- Stiffens and rounds out the carrying handle of a 54 kg battery module. There are two handles, so 20,000 grips a year.
- It is fixed on top of a steel bridge made of 2 mm strip, 28 wide and 96 long over its uprights. The fingers go under the bridge, the thumb and palm over the grip.
- Datum: the bridge's top face. When modules are stacked, the floor of the next one is 13 mm above it.
- Proof load: 1,060 N upward, spread along the handle. The strip alone cannot carry it.
- Outdoors, handled with bare hands.

The strip alone has a section modulus of 28 x 2² / 6 = 19 mm³. At the proof load the moment is about 1,060 x 96 / 8 = 12,700 N·mm, or some 680 MPa, so the grip has to add height rather than thickness.

I fold a channel from 1.2 mm DC01, as wide and as long as the bridge and 11 mm high. That leaves 2 mm under the next module. Its flat back is spot welded to the strip, and both top edges turn inward by 6 mm. These lips put metal where bending needs it and turn the cut edges away from the hand. The channel by itself then sees about 80 MPa, against at least 140 for DC01.

The 16 mm slot between the lips lets a welding electrode reach the back. A progressive die makes all the folds; tumbling takes off the burrs, and the powder coat goes on after welding.

CAD program (build123d, mm):

```python
"""Handle grip."""

from itertools import pairwise
from build123d import *

HANDLE_L = 96
HANDLE_W = 28
GRIP_H, GRIP_LIP, GRIP_T = 11, 6, 1.2


def folded(points, t, r=None):
    """The section of a folded sheet: one face runs through the points, the metal lies on their left. r: the inside radius, or one for each bend."""
    radii = r if isinstance(r, tuple) else [r or t] * len(points)
    near = [Vector(*p) for p in points]
    ways = [(b - a).normalized() for a, b in pairwise(near)]
    lefts = [Vector(-w.Y, w.X) for w in ways]
    far = [p + (m + n) * (t / (1 + m.dot(n))) for p, m, n in zip(near, [lefts[0], *lefts], [*lefts, lefts[-1]])]
    with BuildSketch(mode=Mode.PRIVATE) as section:
        Polygon(*near, *far[::-1], align=None)
        for k, ((before, after), radius) in enumerate(zip(pairwise(ways), radii), 1):
            outer, inner = (near[k], far[k]) if before.cross(after).Z > 0 else (far[k], near[k])
            fillet(section.vertices().sort_by_distance(inner)[0], radius)
            fillet(section.vertices().sort_by_distance(outer)[0], radius + t)
    return section.sketch


y = HANDLE_W / 2
with BuildPart() as grip:
    with BuildSketch(Plane.YZ):
        add(folded([(GRIP_LIP - y, GRIP_H), (-y, GRIP_H), (-y, 0), (y, 0), (y, GRIP_H), (y - GRIP_LIP, GRIP_H)], GRIP_T))
    extrude(amount=HANDLE_L / 2, both=True)

result = grip.part
```
